The upper arm of a deep-throat seam welder is a hollow beam in two halves that meet on its centre plane, and this is the left one, 30 a year. The wheel pushes the whole arm up with 7.85 kN, 1,850 mm in front of the column; the arm is 345 mm high, meets the column 510 wide and ends 1,700 mm out at a front plate 192 wide. Given as distance left of the centre plane / distance from the column, the top takes M6 valve screws at 18/1,232 and 18/1,332 and a 26 mm grommet at 85/1,130, while the underside takes 26 mm grommets at 30/1,295 and 89/1,192, a 60 mm hose grommet at 55/1,370 and half of a 16 mm hanger hole at 0/1,070.

This half carries 3.93 kN x 1.85 m = 7.3 kN·m at the column. I fold it as a channel from 9.53 mm S235, laser-cut flat with its holes. At the root it has a second moment of about 1.64 x 10⁸ mm⁴, so the nominal stress is 7.3 x 10⁶ x 172.5 / 1.64 x 10⁸ = 8 MPa. A flat 40 mm plate of the same depth has 1.4 x 10⁸ and weighs 184 kg; the channel weighs about 85 kg.

The flanges taper from 255 to 96 mm, because the bending moment falls towards the wheel. The web keeps its full 345 mm and runs at 5.3° to the centre plane.

The flanges meet the other half along the centre line. That weld runs lengthwise, so the bending pull does not cross it. The large hose hole sits 1,370 mm out, where only 480 mm of lever is left. The inside bend radius is 12 mm.

CAD program (CadQuery, mm):

```python
"""Upper arm left."""

from math import atan2, cos, sin
import cadquery as cq

SIDES = (1, -1)


def corners(a, b):
    return [(i * a / 2, j * b / 2) for i in SIDES for j in SIDES]


T10 = 9.53
GROMMET_D = 26
COL_TOP = 1730
FOLD_R = 12
VALVE_WIRE_AT = (-85, -1130)
ARM_Z, ARM_L, ARM_ROOT_W, ARM_TIP_W = 1385, 1700, 510, 192
ARM_H = COL_TOP - ARM_Z
ARM_SLOPE = (ARM_ROOT_W - ARM_TIP_W) / 2 / ARM_L
ARM_TAPER = atan2(ARM_SLOPE, 1)
ARM_HOSE_HOLE = (-55, -1370)
ARM_HOSE_HOLE_D = 60
ARM_GROMMETS = [(-30, -1295), (-89, -1192)]
HANGER_Y = -1070
VALVE_Y = -1282
SUBBASE_SCREWS = corners(36, 100)


def drills(d, z, points):
    """Cutters through a flange whose underside is at z."""
    return cq.Workplane("XY", origin=(0, 0, z)).pushPoints(points).circle(d / 2).extrude(T10)


def arm_half():
    """A channel with tapered flanges; two make the upper arm."""
    # The section stands square to the tapered side, its x pointing into the arm and its y up.
    run_out = ARM_ROOT_W / 4
    across = cq.Plane(
        origin=(-ARM_ROOT_W / 2 - run_out * sin(ARM_TAPER), run_out * cos(ARM_TAPER), 0),
        xDir=(cos(ARM_TAPER), sin(ARM_TAPER), 0),
        normal=(sin(ARM_TAPER), -cos(ARM_TAPER), 0),
    )
    reach, bend = ARM_ROOT_W, FOLD_R + T10
    channel = (
        cq.Workplane(across)
        .moveTo(reach, 0)
        .lineTo(bend, 0)
        .tangentArcPoint((0, bend), relative=False)
        .lineTo(0, ARM_H - bend)
        .tangentArcPoint((bend, ARM_H), relative=False)
        .lineTo(reach, ARM_H)
        .lineTo(reach, ARM_H - T10)
        .lineTo(bend, ARM_H - T10)
        .tangentArcPoint((T10, ARM_H - bend), relative=False)
        .lineTo(T10, bend)
        .tangentArcPoint((bend, T10), relative=False)
        .lineTo(reach, T10)
        .close()
        .extrude(ARM_L + ARM_ROOT_W)
    )
    room = (
        cq.Workplane("XY")
        .box(ARM_ROOT_W, ARM_L, ARM_H + 2, centered=False)
        .translate((-ARM_ROOT_W, -ARM_L, -1))
    )
    screws = [(x, VALVE_Y + y) for x, y in SUBBASE_SCREWS if x < 0]
    return (
        channel.intersect(room)
        .cut(drills(16, 0, [(0, HANGER_Y)]))
        .cut(drills(6, ARM_H - T10, screws))
    )


result = (
    arm_half()
    .cut(drills(GROMMET_D, ARM_H - T10, [VALVE_WIRE_AT]))
    .cut(drills(GROMMET_D, 0, ARM_GROMMETS))
    .cut(drills(ARM_HOSE_HOLE_D, 0, [ARM_HOSE_HOLE]))
)
```
